Two 2.65 kg battery blocks in a garden robot must not rattle or hop when it crosses roots. Each is held from above across a 4 mm gap, and your part fills that gap.

- One block is held by a steel strap 18 mm wide and 1.5 mm thick that runs along the block's 151 mm length. The strap's underside is flat for 153 mm, between two legs about 82 mm high.
- The other lies under a plastic cover, with a face of 151 x 94 mm upward. The cover is 3.5 mm thick. It is flat there but for two blind holes of 14.5 mm in its underside, 62 mm to either side of the block's middle along its length, and a step up over the last 19 mm of the block's width, along one long side.
- On the strapped block, two 6.3 mm terminals stand 22 mm to either side of the strap's centre line, near one end. Stay 5 mm clear of them.

The gap may vary by some tenths of a millimetre. Damp air, 0 to 50 °C. One design for both places: 20,000 a year.

A pad that only fills 4 mm would go loose with the first tolerance or shrinkage. This one is 6 mm thick and is squeezed by a third, so 0.3 mm more or less changes its squeeze by 15% and doesn't let it go loose.

Closed-cell foam doesn't soak up damp. At that squeeze a soft grade presses with roughly 50 kPa. Over 18 x 140 mm that is about 126 N between rigid faces, nearly five times the block's weight.

Neither place gives all of that. Under 126 N the strap would bow up by more than 2 mm in its middle, which is the whole squeeze. Strap and foam settle at a bow of about 1.3 mm and roughly 75 N, nearly three times the block's weight. Under the cover, the two holes take 330 of the pad's 2520 mm², which leaves at most 110 N. Under that the cover would bow up by something like 1 mm, half the squeeze, so expect nearer 75 N there too.

Foam that stays squeezed for years also takes a set and loses part of its push, above all when warm. The grade is to be tested for force and for set at 50 °C, under the real strap and cover.

The width equals the strap's, which leaves almost 10 mm to the terminals. The length stops 5.5 mm short of each end of the block, so one pad suits both places.

It is cut from sheet on a steel-rule die, with 2 mm corner radii that a bent rule can follow. A moulded pad would need its own tool for no gain.

The model, in CadQuery:

```python
"""Battery pad. Closed-cell foam, squeezed by a third."""

import cadquery as cq

STRAP_W = 18
PAD_T = 6

pad = cq.Workplane("XY").rect(STRAP_W, 140).extrude(PAD_T).edges("|Z").fillet(2)

result = pad
```
